Please design the plate that closes the hub of a six-rotor drone from above. Measure from the centre axis, x along the first arm.

Underneath are six 16 mm square tubes, 60 degrees apart, with M3 studs coming up at radii 48 and 96; nuts go on top. A second plate lies 16 mm below. One arm can bring 5.9 N m.

Between the arms sit speed controllers at radii 61 to 83. Their supply leads arch up above this plate between radii 58 and 78, and their plugs, at radii 37 to 50, are pulled outwards from above.

On top stands a board stack on four M3 studs in a 45 mm square. A cover is held by four M3 screws from below at (±95, ±16); its inner wall comes in to radius 105.5. A pump lead drops through a grommet for a 6 mm hole at (-87.5, 45). Build rate is 30 a year, and weight counts.

Leads and controllers need openings between the arms, while the arms need metal above them. That gives a wheel: a 208 mm disc with six windows from 43 to 82 mm out, leaving spokes 24 mm wide. The disc clears the cover by 1.5 mm.

The arm's 5.9 N m becomes about 370 N across the 16 mm between the plates. A spoke with its 3.4 mm hole has 20.6 x 1.5 = 31 mm², so it sees 12 MPa. 1.5 mm of 6061-T6 is ample.

All twelve arm holes are 3.4 mm, so the plate drops over the studs. The four board studs are clinched into 3 mm holes, and nobody has to hold a screw head under the plate. There is a 40 mm opening in the middle.

It is one flat laser-cut piece with 6 mm window corners, tumbled.

The model, in build123d:

```python
"""Upper plate."""

import math
from build123d import *

BAYS = range(30, 360, 60)  # the rooms between the arms
PLATE_T = 1.5
ROOT_BOLTS = (48, 96)
M3_CLEAR = 3.4
M3_STUD_HOLE = 3
DISC_R, HUB_OPENING = 104, 40  # upper hub plate
WINDOW_IN, WINDOW_OUT, SPOKE = 43, 82, 24
LUG_X = 95
LUG_Y = 16
CORNERS = [(sx, sy) for sx in (1, -1) for sy in (-1, 1)]
STACK_PITCH = 45
STACK = [(sx * STACK_PITCH / 2, sy * STACK_PITCH / 2) for sx, sy in CORNERS]
PUMP_LEAD = (-87.5, 45)  # where the pump's lead drops through the hub
DOME_SCREWS = [(sx * LUG_X, sy * LUG_Y) for sx, sy in CORNERS]

half = [u * math.tan(math.radians(30)) - SPOKE / 2 / math.cos(math.radians(30)) for u in (WINDOW_IN, WINDOW_OUT)]
with BuildSketch() as window:
    Polygon((WINDOW_IN, -half[0]), (WINDOW_OUT, -half[1]), (WINDOW_OUT, half[1]), (WINDOW_IN, half[0]), align=None)
    fillet(window.vertices(), 6)
with BuildPart() as plate:
    with BuildSketch():
        Circle(DISC_R)
        with PolarLocations(0, 6, BAYS[0]):
            add(window.sketch, mode=Mode.SUBTRACT)
    extrude(amount=PLATE_T)
    for r in ROOT_BOLTS:
        with PolarLocations(r, 6):
            Hole(M3_CLEAR / 2)
    with Locations(*DOME_SCREWS):
        Hole(M3_CLEAR / 2)
    with Locations(*STACK):
        Hole(M3_STUD_HOLE / 2)
    with Locations(PUMP_LEAD):
        Hole(3)  # for a 6 mm grommet
    Hole(HUB_OPENING / 2)

result = plate.part
```
